- Yearly need: 1,000, one per robot arm.
- Stands out from the rotating column's hub and strikes a tipping lever at the end of the base axis's travel.
- Hub: a vertical flat 135 mm from the turning axis, 130 mm wide. In its middle is a 25 H7 hole, 22 deep; level with it, 46 mm to each side, M16 threads 29 deep.
- Height, from the hole's centre: the hub ends 26 mm below, a disc lies 28 mm above.
- Lever: 40 mm thick, from radius 181 to 221. It pushes sideways with up to 65 kN, anywhere on the overlap.
- A fixed post passes with its nearest edge at radius 219.8.
- Dusty, sometimes wet. Must survive a full-speed stop without bending.

The 65 kN side blow settles everything. I make the pin and its foot in one piece from tempered 42CrMo4 flat bar, sawn to length, with nose and spigot turned.

The tip ends at radius 215, which clears the post by more than 3 mm and covers 34 mm of the lever. With the force right at the tip, the 45 mm section beside the root has a lever of 44 mm: 65,000 × 44 / 8,946 = 320 MPa, against a yield of about 650. The last 6 mm widen to 49 mm at the foot.

The foot is 130 × 50 × 30 mm and fills the flat. A 25 mm spigot can take the whole shear at 133 MPa. Tilting about the foot's edge pulls 65 × 80 / 111 = 47 kN on one M16. The heads are sunk, with 14 mm of steel beneath them.

The part in FreeCAD (millimetres):

```python
"""Stop pin. The origin is the hole's centre on the hub's flat, 135 from the turning axis; z runs outward from that axis and x upward."""

import FreeCAD as App
import Part
from FreeCAD import Vector

SLIDE = 0.04
CLEARANCE = {3: 3.4, 4: 4.5, 5: 5.5, 6: 6.6, 8: 9, 10: 11, 12: 13.5, 16: 17.5}
STOP_PIN_D, STOP_PIN_TIP, STOP_PIN_ROOT = 45, 215, 2  # the lever pushes it with up to 65 kN
STOP_FLAT, STOP_FOOT, STOP_SPIGOT, STOP_PIN_SCREWS = 135, (50, 130, 30), (25, 20), 92  # its foot sits on a flat of the hub


def turned(profile):
    """A solid of revolution about z, from (diameter, z) corners."""
    points = [Vector(d / 2, 0, z) for d, z in profile]
    face = Part.Face(Part.makePolygon(points + points[:1]))
    return face.revolve(Vector(0, 0, 0), Vector(0, 0, 1), 360)


STOP_PIN_L, STOP_PIN_GRIP = STOP_PIN_TIP - STOP_FLAT, STOP_FOOT[2] - 16
STOP_PIN_NOSE = [(STOP_PIN_D - 2, STOP_PIN_L), (STOP_PIN_D, STOP_PIN_L - 1), (STOP_PIN_D, STOP_FOOT[2] + 3 * STOP_PIN_ROOT), (STOP_PIN_D + 2 * STOP_PIN_ROOT, STOP_FOOT[2])]
STOP_PIN_TAIL = [(STOP_SPIGOT[0] - 2, -STOP_SPIGOT[1]), (STOP_SPIGOT[0] - SLIDE, 1 - STOP_SPIGOT[1]), (STOP_SPIGOT[0] - SLIDE, 0)]

foot = Part.makeBox(*STOP_FOOT, Vector(-STOP_FOOT[0] / 2, -STOP_FOOT[1] / 2, 0))
pin = foot.fuse(turned([(0, STOP_PIN_L), *STOP_PIN_NOSE, *STOP_PIN_TAIL[::-1], (0, -STOP_SPIGOT[1])])).removeSplitter()

for y in (STOP_PIN_SCREWS / 2, -STOP_PIN_SCREWS / 2):
    head = Part.makeCylinder(26 / 2, STOP_FOOT[2] - STOP_PIN_GRIP + 1, Vector(0, y, STOP_PIN_GRIP))
    screw = Part.makeCylinder(CLEARANCE[16] / 2, STOP_PIN_GRIP + 2, Vector(0, y, -1))
    pin = pin.cut(head).cut(screw)

result = pin
Part.show(result)
```
